Design the threaded seat that joins a levelling foot to the steel frame of a benchtop machine.

- The seat sits in the lower wall of a steel box tube, 40 x 40 x 4 mm with outer corners of 6 mm radius, in a round hole of 20.25 mm. It stays there for good.
- The foot's stem, M12 x 1.75, comes from below and is turned to level the machine. It must be able to pass right through the seat.
- A lock nut, 18 mm across flats and 6 mm high, tightens against the seat from below.
- A 2 mm floor sheet lies against the tube's underside, with a 42 mm hole round the seat. The nut must not touch the sheet.
- The machine weighs 234 kg. On an uneven bench two feet carry it: 234 x 9.81 / 2 = 1150 N upward on one seat.
- Four per machine, 600 a year.

The tube's wall alone would give an M12 thread only 4/1.75 = 2.3 turns. This boss makes the thread 20 mm long, or 11 turns, which carries the load and guides the stem.

It is turned from mild steel, so that it welds to the tube, and has two diameters:

- **Spigot, 20 mm across and 16 mm high:** it centres the boss in its hole and reaches 12 mm past the wall into the tube. A small chamfer leads it in.
- **Collar, 30 mm across and 4 mm high:** it bears on the tube's flat, 28 mm wide, from below. The foot's push presses it against the wall, 1150 N over 370 mm² = 3 MPa, so the weld does not carry the machine's weight.

The collar stands 2 mm below the floor sheet, so the lock nut tightens on steel and clears the sheet. The sheet's hole leaves 6 mm round the collar for the weld. The thread runs right through, and the boss is coated with the frame, its thread plugged so that no paint binds the stem.

CAD program (FreeCAD, mm):

```python
"""Foot boss, drawn upside down: z = 0 is the tube's underside, and +z points down in the machine."""

import FreeCAD as App
import Part
from FreeCAD import Vector

STEM_D = 12
FOOT_BOSS = (30, 4, 20, 16, STEM_D)


def disc(d, z0, z1):
    return Part.makeCylinder(d / 2, z1 - z0, Vector(0, 0, z0))


def make_boss(collar_d, collar_h, spigot_d, spigot_h, thread):
    tip = Part.makeCone((spigot_d - 1) / 2, spigot_d / 2, 0.5, Vector(0, 0, -spigot_h))
    spigot = disc(spigot_d, 0.5 - spigot_h, 0)
    collar = disc(collar_d, 0, collar_h)
    boss = tip.multiFuse([spigot, collar])
    return boss.cut(disc(thread, -spigot_h, collar_h)).removeSplitter()


result = make_boss(*FOOT_BOSS)
Part.show(result)
```
